- Surface round the sample block of a PCR cycler; keeps spills off the electronics below.
- Datum: block centre; z from the steel mounting plate, which has 3.4 mm holes at (±92, -58) and (±92, 80).
- Block: 106 x 70 mm, up to 99 °C, fuse at 139 °C. A 1.5 mm O-ring round it at z = 12 needs a 1.2 mm gap.
- Circuit board below: top at z = 2.6, sealed by 4.8 mm foam squeezed to 3.4.
- Sample plate: skirt 127.76 x 85.48 mm outside, 111 x 75 inside, lower edge at z = 10.5.
- Passing through: 10 mm square posts at (±92.5, 0), 5 x 20 mm hinge brackets at (±54, 107), the lid's cable at (0, 110).
- Housing: opening 211 mm wide from y = -86, underside at z = 16, sealed by 3 mm foam squeezed to 2.
- Rear panel: outer face y = 131.1, top z = 16.
- Lid: underside z = 20, open round the cable; rests at (±92.5, -65) with 38 N each.
- Must hold 20 ml; wiped with ethanol.
- 2,000 a year.

A spilled plate must stay on top, next to a block at 99 °C. PC-ABS would soften near that block if it ran up to its fuse at 139 °C, so the deck is injection moulded in glass-filled PBT.

A trough surrounds the block, 144 x 107 mm at the top and 11 mm deep. It clears the plate's skirt by about 5 mm and holds over 40 ml, twice the spill.

The collar between trough and block has little room. It must fit inside the 111 mm skirt and outside the O-ring, which leaves a wall of (110.8 - 108.4) / 2 = 1.2 mm. A lip at its top covers the ring.

Screws enter four bosses from below, so they make no holes in the wet face. The front bosses stand 7 mm from the lid's rests and take its load. A ledge along front and sides carries the foam under the housing's edge. The rear rim hangs 4 mm down behind the panel, so liquid drips outside. A 4 mm rim guards the cable's opening. The openings for the posts and hinge brackets have no room for one, because the lid shuts 1 mm above the deck. They leave a 0.5 mm gap all round, and liquid that misses the trough would run through it toward the electronics. Neutral-curing silicone, which doesn't corrode the steel, therefore fills these gaps through the deck's 2.5 mm. Round the posts it goes in from above, with the lid open, once shims under the posts have set their height to the lid's hooks, and is wiped flush. The brackets arrive with the lid, so their gaps are filled from below, through the 12 mm between mounting plate and rear rim, before the rear panel closes that way. To take the deck off, the silicone has to be cut.

CAD program (CadQuery, mm):

```python
"""Deck. The block's centre is at x = 0, y = 70, and the top of the mounting plate at z = 156."""

import math
import cadquery as cq

SIDES = (-1, 1)
THIN = 2.5
DRAFT = 0.75
PIN_DRAFT = 0.6
LIGHT = 1.5
BOSS = 6.2
PILOT = 2.4
REAR = 199
DECK = 175
PANEL = REAR + 0.6
TOP_FACE = 156
BLOCK_Y, BLOCK_Z = 70, 165
FIELD = (106, 70)
FIELD_R = 3.5
BLOCK_FLOOR = 5
CORD_GAP = 1.2
DECK_HALF, DECK_GAP, MOAT, MOAT_FLOOR, MOAT_Z = 105, 0.5, (144, 107), (136, 94), 164
COLLAR, COLLAR_FOOT, COLLAR_TOP = 2.4, 166.4, 173  # above its foot the collar stays within the 111 x 75 of an SBS plate's skirt
DECK_RIM, DECK_REAR, LEDGE, LEDGE_T = 168, PANEL + LIGHT + 2.4, 4.5, 2  # the ledge lies under the shell's edge, the rear rim behind the panel
HOT_SIGN, HOT_SIGN_Y, RELIEF = 11, 141, 0.4
DECK_SCREWS = [(x, y) for x in (-92, 92) for y in (12, 150)]
POST = 10
POST_X = 92.5
HINGE = (177, 196)
UNDERSIDE = DECK + 1
NOSE = (-16, UNDERSIDE + 40)
BRACKET_X = 54
BRACKET_T = 5
BRACKET_W = 20
HOOD = 16
HOOD_TOP = DECK + 4  # the open lid's cover passes over it


def tan(degrees):
    return math.tan(math.radians(degrees))


def grown(size, margin):
    return size[0] + 2 * margin, size[1] + 2 * margin


def rounded(size, radius, z, y=BLOCK_Y):
    """A rounded rectangle at the height z, centred on (0, y)."""
    return cq.Sketch().rect(*size).vertices().fillet(radius).moved(cq.Location((0, y, z)))


def drafted(size, radius, z0, z1, y, draft=DRAFT):
    """A rounded block that has its size at z0 and narrows toward z1."""
    return cq.Workplane("XY").placeSketch(rounded(size, radius, z0, y)).extrude(z1 - z0, taper=draft)


def pins(d, z0, z1, at, draft=PIN_DRAFT):
    """Bosses or core pins that have the diameter d at z0 and narrow toward z1."""
    height = abs(z1 - z0)
    pin = cq.Solid.makeCone(
        d / 2, d / 2 - height * tan(draft), height, cq.Vector(0, 0, z0), cq.Vector(0, 0, z1 - z0)
    )
    return cq.Workplane("XY").pushPoints(at).eachpoint(lambda loc: pin.moved(loc), combine=True)


def moat(inset):
    """The trough that takes a plate's skirt and catches spills, round the collar that covers the block's rim."""
    trough = (
        cq.Workplane("XY")
        .placeSketch(
            rounded(grown(MOAT, inset * 1.2), 5 + inset, DECK),
            rounded(grown(MOAT_FLOOR, inset * 0.6), 5 + inset, MOAT_Z - inset),
        )
        .loft()
    )
    if inset == 0:
        trough = trough.faces("<Z").edges().fillet(THIN / 2)
    return trough


def collar(*sections):
    """Sections round the wells, each as its margin, corner radius and height."""
    sketches = [rounded(grown(FIELD, margin), radius, z) for margin, radius, z in sections]
    return cq.Workplane("XY").placeSketch(*sketches).loft(ruled=True)


def deck_plan(side, rear, radius, z0, z1):
    """The deck's plan, grown by side at its front and flanks and by rear at its rear."""
    y0, y1 = NOSE[0] + DECK_GAP - side, DECK_REAR + rear
    return drafted((2 * (DECK_HALF + side), y1 - y0), radius, z0, z1, (y0 + y1) / 2)


def deck_room():
    low, high = CORD_GAP + 0.05, CORD_GAP - 0.05
    room = deck_plan(-THIN, -2, 1, DECK_RIM, DECK - THIN).cut(moat(2))
    room = room.newObject(room.faces(">Z").val().innerWires()).edges().fillet(THIN / 2)
    return room.union(
        collar((low + 4.5, 3, MOAT_Z - 2.5), (low, FIELD_R + low, MOAT_Z + 2), (high, FIELD_R + high, BLOCK_Z + BLOCK_FLOOR))
    ).union(drafted((2 * HOOD - 4, 20), 1.5, DECK - THIN, HOOD_TOP, HINGE[0] + 3, 2))


deck = (
    deck_plan(0, 0, 1, DECK_RIM, DECK)
    .union(deck_plan(LEDGE, 0, 1, DECK_RIM, DECK_RIM + LEDGE_T))
    .union(moat(2))
    .cut(moat(0))
    .union(collar(*[(margin, FIELD_R + margin, z) for margin, z in ((COLLAR + 4, MOAT_Z), (COLLAR, COLLAR_FOOT), (COLLAR - 0.12, COLLAR_TOP))]))
    .union(drafted((2 * HOOD, 24), 3, DECK - 1, HOOD_TOP, HINGE[0] + 3, 2))  # hood for the lid's cable
    .cut(deck_room())
    .union(pins(BOSS + 0.3, DECK - 1, TOP_FACE, DECK_SCREWS))
    .cut(pins(PILOT + 0.1, TOP_FACE, DECK - THIN, DECK_SCREWS))
)

# openings for the block, the posts and the hinge brackets; silicone fills the gaps round posts and brackets
field = cq.Workplane("XY").placeSketch(rounded(grown(FIELD, 0.5), FIELD_R + 0.5, DECK)).extrude(-6)
posts = (
    cq.Workplane("XY", origin=(0, 0, DECK))
    .pushPoints([(s * POST_X, BLOCK_Y) for s in SIDES])
    .rect(POST + 1, POST + 1)
    .extrude(-6)
)
brackets = (
    cq.Workplane("XY", origin=(0, 0, DECK))
    .pushPoints([(s * BRACKET_X, HINGE[0]) for s in SIDES])
    .rect(BRACKET_T + 1, BRACKET_W + 1)
    .extrude(-6)
)
deck = deck.cut(field).cut(posts).cut(brackets)

# raised warning triangle; its three ribs are straight
sign_plane = cq.Plane(origin=(0, HOT_SIGN_Y, DECK), xDir=(0, 1, 0), normal=(0, 0, 1))
triangle = (
    cq.Workplane(sign_plane)
    .polygon(3, 2 * HOT_SIGN)
    .polygon(3, 2 * (HOT_SIGN - 2.4))
    .extrude(RELIEF)
)
ribs = (
    cq.Workplane(sign_plane)
    .pushPoints([(-0.6, y) for y in (-2.2, 0, 2.2)])
    .slot2D(5, 1)
    .extrude(RELIEF)
)
deck = deck.union(triangle).union(ribs)

result = deck
```
